The right side of a drone's camera head has to close it and hold its insides, 120 a year. From the head's centre, on the pitch axis, the body's open rim lies 17.7 mm to the right; its outline reaches 23 mm forward, 25 mm back and 28.5 mm up and down, with 25 mm radii at the rear. Its screw posts, for 2.2 mm screws, stand at (18.5 forward, 24 up), (5 forward, 25 down) and (18 back, 14 up). To be carried, on the head's midplane, are a day camera 18 mm wide, 16 long and 17 high (13 forward, 12 up), a thermal camera of 21 x 26 x 21 mm (4.8 forward, 10.5 down) and a sensor board of 20 x 3 x 16 mm (14 back). On the pitch axis an M3 screw clamps the 5.2 mm inner ring of a ball bearing, 20.5 mm from the centre; the outer ring starts at 8.2 mm diameter, and the shields between the two lie 0.3 mm back. The head meets rain and 10 g landings.

If both cameras and the motion sensor sit on one piece, they stay aligned to each other when the head is opened. So the lid is also the carrier: three pedestals rise from its inner face to the sides of the two cameras and the board, which are bonded on.

It is printed in PA12 powder and painted. Pedestals of different heights then cost no extra tooling, and the plate itself is only 1.8 mm thick. The three parts weigh 34 g, so even a 10 g landing pulls with no more than 3.4 N.

On the pitch axis stands a 7.6 mm boss with a hole for an M3 insert. It rises 1 mm above the outer face and touches only the bearing's inner ring, since the outer one begins at 8.2 mm and the shields lie 0.3 mm back. It is 10 mm long in all and ends level with the thermal camera's side, which gives the insert its length. Three 2.4 mm holes take the screws, and the outer edge has a 0.8 mm bevel.

The lid lies flat on the body's rim, with neither lip nor gasket, and a dry joint would let rain creep in between the screws. So each time the head is closed, a 1 mm bead of neutral-cure silicone sealant is laid on the rim and round the holes of the three posts. The screws are tightened while it is wet, so that the lid still comes down on the rim and the boss keeps its place at the bearing. To open the head, the silicone is cut along the joint, and its remains are peeled off before a new bead is laid.

CAD program (build123d, mm):

```python
"""Camera lid, about the head's centre: -x is right, -y is forward and z is up."""

from build123d import *

LEAD = 0.3  # lead-in of a bore, unless told otherwise
M2_CLEAR = 2.4
INSERT_D = 4
INSERT_HOLE = 7
HEAD_W = 39
HEAD_H = 57
HEAD_FRONT = -23
HEAD_REAR = 25
HEAD_R = 25
LID_T = 1.8
DAY_Z = 12
HEAT_Z = -10.5
DAY_CORE, HEAT_CORE, IMU = (18, 16, 17), (21, 26, 21), (20, 3, 16)
DAY_AT, HEAT_AT, IMU_AT = (0, -13, DAY_Z), (0, -4.8, HEAT_Z), (0, 14, 0)
LID_SCREWS = ((-18.5, 24), (-5, -25), (18, 14))
IDLER_GAP = 1
IDLER_BOSS = 7.6
DOWN = (Align.CENTER, Align.CENTER, Align.MAX)
CUT = Mode.SUBTRACT


def outline(*corners):
    """A polygon; a corner given as (x, y, r) is rounded."""
    with BuildSketch() as sketch:
        Polygon(*[c[:2] for c in corners], align=None)
        for x, y, r in [c for c in corners if len(c) == 3]:
            fillet(sketch.vertices().sort_by_distance((x, y, 0))[0], r)
    return sketch.sketch


def prism(sketch, plane, start, end, mode=Mode.ADD):
    """Extrudes a sketch between two offsets from a plane."""
    extrude(plane.offset(start) * sketch, amount=end - start, dir=plane.z_dir, mode=mode)


def block(x, y, z, mode=Mode.ADD):
    """A box between three pairs of limits."""
    with Locations((min(x), min(y), min(z))):
        Box(abs(x[1] - x[0]), abs(y[1] - y[0]), abs(z[1] - z[0]), align=Align.MIN, mode=mode)


def bore(places, d, depth, lead=LEAD):
    """Holes with a lead-in, down the -z of each place."""
    with Locations(*places):
        Cylinder(d / 2, depth, align=DOWN, mode=CUT)
        if lead:
            Cone(d / 2, d / 2 + lead, lead, align=DOWN, mode=CUT)


def facing(at, normal, x_dir=None):
    return Location(Plane(at, x_dir=x_dir, z_dir=normal))


def head_outline(inset=0):
    front, rear, top = HEAD_FRONT + inset, HEAD_REAR - inset, HEAD_H / 2 - inset
    return outline((front, -top, 2 - inset), (rear, -top, HEAD_R - inset), (rear, top, HEAD_R - inset), (front, top, 2 - inset))


half, rim = HEAD_W / 2, LID_T - HEAD_W / 2
with BuildPart() as lid:
    prism(head_outline(), Plane.YZ, -half, rim)  # bedded on the body's rim in silicone sealant
    chamfer(lid.edges().group_by(Axis.X)[0], 0.8)
    # pedestals for the two cameras and the inertial sensor
    for (_, y, z), (w, l, h) in ((DAY_AT, DAY_CORE), (HEAT_AT, HEAT_CORE), (IMU_AT, IMU)):
        block((rim, -w / 2), (y - max(l / 2 - 4, 1.5), y + max(l / 2 - 4, 1.5)), (z - h / 2 + 2, z + h / 2 - 2))
    boss = facing((-half - IDLER_GAP, 0, 0), (-1, 0, 0))
    with Locations(boss):
        Cylinder(IDLER_BOSS / 2, half + IDLER_GAP - HEAT_CORE[0] / 2, align=DOWN)
    bore([boss], INSERT_D, INSERT_HOLE, 0)
    bore([facing((-half, y, z), (-1, 0, 0)) for y, z in LID_SCREWS], M2_CLEAR, LID_T, 0)

result = lid.part
```
